A light shutter is needed, 64,000 a year, to close part of a fan's inlet when the fan stops and air runs backwards. It swings on an upright axis 2.5 mm off a perforated floor, in closed eyes of 2.4 mm bore. The faces beside its ends are 91.2 mm apart and the eyes' bottoms 100.6 mm apart. The eyes are roofed only beyond 48 mm from the middle, so pins can drop in up to there. The holes to cover run from 2 to 25 mm from the axis, over 89 mm of length. The next flap or wall allows 25.5 mm from the axis, and the fan begins 29 mm above the floor. In normal flow it must rest open at 75 degrees to the floor, against a spar 11 mm high whose face is 1.5 mm from the axis at the floor and, with 1 degree of draft, leans away from the flap above it. V-0 plastic is required.

The backflow is weak, so the blade must be light and turn freely: 1 mm of V-0 polypropylene, 25 × 90 mm, moulded in one piece with its pins. Open at 75 degrees its tip stands just under 27 mm off the floor, clear of the fan.

The pins are 2 mm thick and 5 mm long. Play is 0.4 mm on the diameter and 0.3 mm at each end. Over its pins the flap is 100 mm long. With one pin home, the other lacks about 1.8 mm to drop in behind the roofed part of its eye. Bowing the blade by roughly 8 mm gives that, at a strain near 1%, which polypropylene takes. That is why the pins need no clips.

A nose, 8 mm wide and 6.5 mm from the axis, rises 3.5 mm from the blade's middle plane. It meets the spar at 75 degrees, so the blade never stands square to the floor, where returning air would get no hold on it.

The part in FreeCAD (millimetres):

```python
"""Flap. Origin on the pivot axis, y; the blade reaches along x. It is bowed to spring its pins into the frame's eyes."""

from math import cos, radians, sin, tan
import FreeCAD as App
import Part
from FreeCAD import Vector

DRAFT = 1
FLAP_W, FLAP_L, FLAP_T, FLAP_GAP, FLAP_OPEN = 90, 25, 1, 0.5, 75
FLAP_PIN_D = 2
FLAP_PIN_L = 5
FLAP_AXIS = 2.5
NOSE_AT = 6.5
NOSE_W = 8
SPAR_CLEAR = FLAP_PIN_D / 2 + FLAP_GAP + FLAP_AXIS * tan(radians(DRAFT))
NOSE_H = (SPAR_CLEAR * cos(radians(DRAFT)) + NOSE_AT * cos(radians(FLAP_OPEN - DRAFT))) / sin(radians(FLAP_OPEN - DRAFT))  # open, it lies on the spar

blade = Part.makeBox(FLAP_L, FLAP_W, FLAP_T, Vector(0, -FLAP_W / 2, -FLAP_T / 2))
pins = Part.makeCylinder(
    FLAP_PIN_D / 2,
    FLAP_W + 2 * FLAP_PIN_L,
    Vector(0, -FLAP_W / 2 - FLAP_PIN_L, 0),
    Vector(0, 1, 0),
)
nose = Part.makeBox(FLAP_T, NOSE_W, NOSE_H, Vector(NOSE_AT, -NOSE_W / 2, 0))

result = blade.fuse(pins).fuse(nose).removeSplitter()
Part.show(result)
```
